- Grips a thruster's cable where it leaves the duct, so that bending and flutter go no further in. A resin joint behind takes straight pulls.
- The cable is round, 6 mm, with a soft polyurethane sheath.
- It lies half sunk in a flat-faced lug with a half-round groove. Two ribs in that groove, 2 mm wide and 6 mm apart, stand 0.5 mm into the sheath.
- Datum: the cable's centreline, in the lug's face, midway between the ribs. M3 threads lie 8 mm to each side of it, for 12 mm screws; they are 6 mm deep.
- Toward the thruster, the duct's wall begins 7 mm from the datum.
- Under water, and opened with hand tools when a motor is changed.
- Needed: ten a year.

The lug already holds half the cable, so the clamp is the other half: a flat block with a matching groove of 3 mm radius. Two ribs, 2 mm wide and 6 mm apart, face those in the lug. Shut, they press 0.5 mm into the sheath all round, which grips it without cutting.

The block is 12 mm long along the cable, so it stops about 1 mm short of the duct's wall. At 26 mm wide it leaves 3.3 mm of plastic on both sides of each 3.4 mm screw hole. It is 7 mm thick, with 4 mm over the cable, and the 12 mm screws then reach 5 mm into their threads.

It is sintered in PA12, lying flat. Ten a year wouldn't pay for a mould, and the ribs come with the print. Both screws come out from the same side.

CAD program (CadQuery, mm):

```python
"""Lead clamp. The brief's datum is at (0, 54, 0); y runs along the cable, away from the thruster, and z out of the lug's face."""

import cadquery as cq

SIDES = (1, -1)  # each way from the middle
CLEAR = {3: 3.4, 4: 4.5, 5: 5.5, 8: 8.5}  # holes that screws pass through
LEAD_D = 6
CLAMP_R = 54
CLAMP_W = 26
CLAMP_L = 12
CLAMP_T = 7
CLAMP_CORNER = 3
CLAMP_SCREW_X = 8
CLAMP_RIB, CLAMP_RIB_W, CLAMP_RIB_PITCH = 0.5, 2, 6  # two ribs press into the sheath all round when the clamp is shut
CLAMP_SCREWS = [(s * CLAMP_SCREW_X, CLAMP_R) for s in SIDES]


def lead_bed():
    """The room for the lead in its clamp, along y, with two ribs that bite into the sheath."""
    bed = cq.Workplane("XZ", origin=(0, CLAMP_R, 0)).circle(LEAD_D / 2).extrude(CLAMP_L, both=True)
    for s in SIDES:
        rib = (
            cq.Workplane("XZ", origin=(0, CLAMP_R + s * CLAMP_RIB_PITCH / 2, 0))
            .circle(LEAD_D)
            .circle(LEAD_D / 2 - CLAMP_RIB)
            .extrude(CLAMP_RIB_W / 2, both=True)
        )
        bed = bed.cut(rib)
    return bed


bed = lead_bed()
clamp = (
    cq.Workplane("XY", origin=(0, CLAMP_R, 0))
    .rect(CLAMP_W, CLAMP_L)
    .extrude(CLAMP_T)
    .edges("|Z")
    .fillet(CLAMP_CORNER)
    .cut(bed)
    .faces(">Z")
    .workplane(origin=(0, 0, 0))
    .pushPoints(CLAMP_SCREWS)
    .hole(CLEAR[3])
)

result = clamp
```
